In a stovetop coffee maker this part hangs in the boiler's mouth, holds about 15 g of loose ground coffee (some 50 cm³) on a 50 mm perforated disc 0.8 mm thick, and leads hot water up to it from near the boiler floor. Measured down from the boiler's rim, the mouth has a recess 55.3 mm across and 0.8 mm deep, then a 52.6 mm bore, with the floor at 67 mm; a rubber ring of 50 mm bore presses on the rim from above, and a valve's inner end stands 27.5 mm from the axis about 21 mm down. The user lifts it out and washes it after each brew, the disc must not fall out, and 100,000 are made a year.

The rim must fill a recess 0.8 mm deep, so 0.8 mm sheet settles the wall: the 55 mm rim lies flush and the ring seals across it. I use aluminium 3003, deep-drawn from an annealed blank in eight stages and half hard by the end. The open, widening form and rounded bends suit drawing.

The cup is 52 mm outside, which leaves 0.3 mm all round in the bore and 1.5 mm to the valve. Its 50.4 mm inside, 25.2 mm deep above the disc, gives 50 cm³. Below it a cone 8 mm high leads to a tube that tapers from 12 to 10 mm and ends 60 mm down, leaving 7 mm above the floor for water to enter.

The disc rests on the bend between cup and cone. A bead rolled in from outside stands 0.6 mm proud of the inner wall and holds it down without a separate fastener.

The part in CadQuery (millimetres):

```python
"""Funnel."""

from math import sqrt
import cadquery as cq

SHEET = 0.8
FUNNEL_D, FUNNEL_L, CUP_D, CUP_H, CONE_H, TUBE_TOP_D, TUBE_END_D = 55, 60, 52, 27, 8, 12, 10  # holds 50 cm3
RIM_BEND_R, CUP_BEND_R, TUBE_BEND_R, BEAD_R, BEAD_DEPTH = 0.6, 2.6, 4, 1, 0.6
SIEVE_D = 50
SIEVE_DEPTH = 25.2


def outline(points):
    """A face through (x, y) or (x, y, corner radius)."""
    sketch = cq.Sketch().polygon([p[:2] for p in points + points[:1]])
    for x, y, r in (p for p in points if len(p) > 2):
        sketch = sketch.reset().vertices(cq.selectors.NearestToPointSelector((x, y, 0))).fillet(r)
    return sketch.reset()


def turned(points):
    """A solid of revolution about z through (r, z) or (r, z, corner radius)."""
    return cq.Workplane("XZ").placeSketch(outline(points)).revolve(360, (0, 0, 0), (0, 1, 0))


def beside(points, gap):
    """The line that runs gap to the right of the given one: the other skin of a wall."""
    ways = [(cq.Vector(b[:2]) - cq.Vector(a[:2])).normalized() for a, b in zip(points, points[1:])]
    line = []
    for p, a, b in zip(points, ways[:1] + ways, ways + ways[-1:]):
        q = cq.Vector(p[:2]) + cq.Vector(a.y + b.y, -a.x - b.x) * (gap / (1 + a.dot(b)))
        line.append((q.x, q.y, *[r + (gap if a.cross(b).z > 0 else -gap) for r in p[2:]]))
    return line


FUNNEL_SKIN = [(FUNNEL_D / 2, -SHEET), (CUP_D / 2, -SHEET, RIM_BEND_R), (CUP_D / 2, -CUP_H, CUP_BEND_R),
               (TUBE_TOP_D / 2, -CUP_H - CONE_H, TUBE_BEND_R), (TUBE_END_D / 2, -FUNNEL_L)]


def funnel_blank():
    """The funnel as drawn, before its bead is rolled."""
    return turned(beside(FUNNEL_SKIN, SHEET) + FUNNEL_SKIN[::-1])


bead_r = CUP_D / 2 + BEAD_R - BEAD_DEPTH
bead_z = -SIEVE_DEPTH + sqrt((BEAD_R + SHEET) ** 2 - (bead_r - SIEVE_D / 2) ** 2)

# the bead's inner skin starts from the middle of the cup's wall
wall_r = (CUP_D - SHEET) / 2
half_h = sqrt((BEAD_R + SHEET) ** 2 - (bead_r - wall_r) ** 2)
bead = (
    cq.Workplane("XZ")
    .moveTo(wall_r, bead_z + half_h)
    .threePointArc((bead_r - BEAD_R - SHEET, bead_z), (wall_r, bead_z - half_h))
    .close()
    .revolve(360, (0, 0, 0), (0, 1, 0))
)
groove = (
    cq.Workplane("XZ")
    .pushPoints([(bead_r, bead_z)])
    .circle(BEAD_R)
    .revolve(360, (0, 0, 0), (0, 1, 0))
)

result = funnel_blank().union(bead).cut(groove)
```
